- Centres the rotor of a drone motor that hangs upside down, up to 4,400 rpm.
- Datum: the motor's mounting face, z = 0; z runs down toward the propeller. Nothing may stand past z = 0.
- Two 688 ball bearings, 8 x 16 x 5 mm, at z = 3 to 8 and 17 to 22. Their inner rings are 10.6 mm across outside and must not creep on the shaft.
- From 0 to 3 mm there is free room, 14.7 mm across.
- Rotor bell: aluminium, bore 8.0 mm, from z = 23.5 to 29. It never comes off again.
- Propeller plate: bore 8.2 mm, 4 mm thick, from z = 29, to be centred.
- Thrust pushes the bell toward the bearings with up to 45 N. At rest the rotor's weight pulls the other way, and it must not drop out.
- Drive torque passes from bell to propeller directly.
- Rain reaches it. 1,200 a year.

With no drive torque to carry, the shaft's main job is running true. It is turned from 303 stainless, which resists the rain and cuts cleanly, and its two seats are then ground.

The bearing seat is 8.008 mm, tight enough to stop the inner rings from creeping. The bell's seat is 8.04 mm for a permanent press fit over 5 mm, beyond the bevel in the bell's bore.

Between them stands a collar 1.5 mm long and 10.2 mm across. It passes the 45 N of thrust to the lower bearing, and being smaller than the 10.6 mm ring it touches nothing that stands still.

At the upper end a groove, 7.6 mm across and 0.9 mm wide, takes a standard circlip against the upper bearing. That carries the rotor at rest. The shaft ends at z = 0.5, inside the mounting face.

At the other end it comes 3 mm through the bell and centres the propeller plate with 0.08 mm a side. Bevels at both ends start the press fits.

The part in build123d (millimetres):

```python
"""Motor shaft."""

import math
from build123d import *

TUBE_L = 22
BEARING, BEARING_ZS, INNER_RING_D = (8, 16, 5), (3, 17), 10.6  # 688
RING_PRESS, BELL_PRESS = 0.008, 0.04  # the shaft is m5 under the bearings
CLIP_GROOVE_D = 7.6
CLIP_GROOVE_W = 0.9
BELL_FLOOR = 23.5
BELL_FACE = 29


def rounded(corners, inset=0.0):
    """A face through anticlockwise corners (x, y, radius), moved in by inset."""
    marks = []
    for before, (x, y, r), after in zip(corners[-1:] + corners[:-1], corners, corners[1:] + corners[:1]):
        here = Vector(x, y)
        a, b = (here - Vector(*before[:2])).normalized(), (Vector(*after[:2]) - here).normalized()
        turn = math.atan2(a.cross(b).Z, a.dot(b))
        here += Vector(-a.Y - b.Y, a.X + b.X).normalized() * (inset / math.cos(turn / 2))
        r = r and max(r - inset * math.copysign(1, turn), 0.5)
        run = r * math.tan(abs(turn) / 2)
        marks.append((here - a * run, here + (b - a).normalized() * (r / math.cos(turn / 2) - r), here + b * run))
    edges = []
    for arc, following in zip(marks, marks[1:] + marks[:1]):
        if (arc[0] - arc[2]).length > 1e-6:
            edges.append(Edge.make_three_point_arc(*arc))
        edges.append(Edge.make_line(arc[2], following[0]))
    return Face(Wire(edges))


def turned(profile):
    """A body of revolution about z through (radius, z) or (radius, z, corner radius)."""
    with BuildPart() as body:
        revolve(Plane.XZ * rounded([(*p, 0)[:3] for p in profile]), Axis.Z)
    return body.part


def make_ring(bore, outside, length):
    """Tubes, washers, spacers and bearing rings."""
    with BuildPart() as ring:
        with BuildSketch():
            Circle(outside / 2)
            Circle(bore / 2, mode=Mode.SUBTRACT)
        extrude(amount=length)
    return ring.part


SHAFT_FROM, SHAFT_TO = 0.5, BELL_FACE + 3


def shaft_profile(stock=0):
    """stock: what the lathe leaves on the two seats for grinding."""
    r, collar = BEARING[0] / 2, INNER_RING_D / 2 - 0.2
    rings, bell = r + RING_PRESS / 2 + stock, r + BELL_PRESS / 2 + stock
    return [(r - 0.4, SHAFT_FROM), (rings, SHAFT_FROM + 0.4 + stock), (rings, TUBE_L), (collar, TUBE_L), (collar, BELL_FLOOR), (bell, BELL_FLOOR), (bell, SHAFT_TO - 0.5 - stock), (r - 0.5, SHAFT_TO)]


with BuildPart() as shaft:
    add(turned([(0, SHAFT_FROM), *shaft_profile(), (0, SHAFT_TO)]))
    add(Pos(0, 0, BEARING_ZS[0] - CLIP_GROOVE_W) * make_ring(CLIP_GROOVE_D, INNER_RING_D, CLIP_GROOVE_W), mode=Mode.SUBTRACT)

result = shaft.part
```
